Four lead-acid blocks sit in the base of a mobile operating table. One part holds them down and carries the control board above them.

Datum: the board's centre, x along the table.
- Blocks 151 × 98 mm in plan, tops level, centred at x = −76 and +77, y = ±56. Together they weigh 15 kg.
- Live tabs stand up from the tops; their inner edges are at x = −135 and +136. Keep at least 10 mm away.
- Two M6 screws go down between the rows at x = −107 and +106, y = 0, into threads below the blocks.
- Board 150 × 110 mm, on four standoffs at x = ±70, y = ±50, each needing a 4.2 mm hole.
- Door sills can throw the blocks upward with their own weight, 150 N.
- 300 a year.

A flat sheet across all four blocks does both jobs, so there is nothing to bend. It is laser-cut from 2 mm stainless 304 and powder coated.

It measures 243 × 116 mm. The length stops 13 mm short of the tabs at one end and 15 mm at the other. The width laps 51 mm over each row of blocks and stands 3 mm past the board on both sides.

The two screws are 213 mm apart. With 150 N spread between them the bending moment is 150 × 213/8 = 4.0 N·m. The sheet's section modulus is 116 × 2²/6 = 77 mm³, so the stress is 52 MPa, well within 304.

The screw holes are 6.6 mm. The four 4.2 mm holes take self-clinching standoffs, so the board can be unscrewed from above with no loose nuts over the batteries. The corners are rounded to 6 mm.

The model, in CadQuery:

```python
"""Battery clamp. Holds the four blocks down, well clear of their tabs, and carries the control board.

Here x runs from the middle of the table's column, so the board's centre lies at x = -443, y = 0; z = 0 is the blocks' tops."""

import cadquery as cq

CLAMP_X = (-565, -322)
CLAMP_SCREWS = (-550, -337)
SHELF_T = 2
BOARD = (150, 110)
BOARD_X = -443
BOARD_INSET = 5
CLEAR = {3: 3.4, 4: 4.5, 5: 5.5, 6: 6.6, 8: 9, 10: 11, 16: 17}

result = (
    cq.Workplane("XY", origin=(sum(CLAMP_X) / 2, 0, 0))
    .rect(CLAMP_X[1] - CLAMP_X[0], BOARD[1] + 6)
    .extrude(SHELF_T)
    .edges("|Z")
    .fillet(6)
    .copyWorkplane(cq.Workplane("XY"))
    .pushPoints([(x, 0) for x in CLAMP_SCREWS])
    .circle(CLEAR[6] / 2)
    .cutBlind(SHELF_T)
    .copyWorkplane(cq.Workplane("XY", origin=(BOARD_X, 0, 0)))
    .rarray(BOARD[0] - 2 * BOARD_INSET, BOARD[1] - 2 * BOARD_INSET, 2, 2)
    .circle(4.2 / 2)  # self-clinching standoffs M3
    .cutBlind(SHELF_T)
)
```
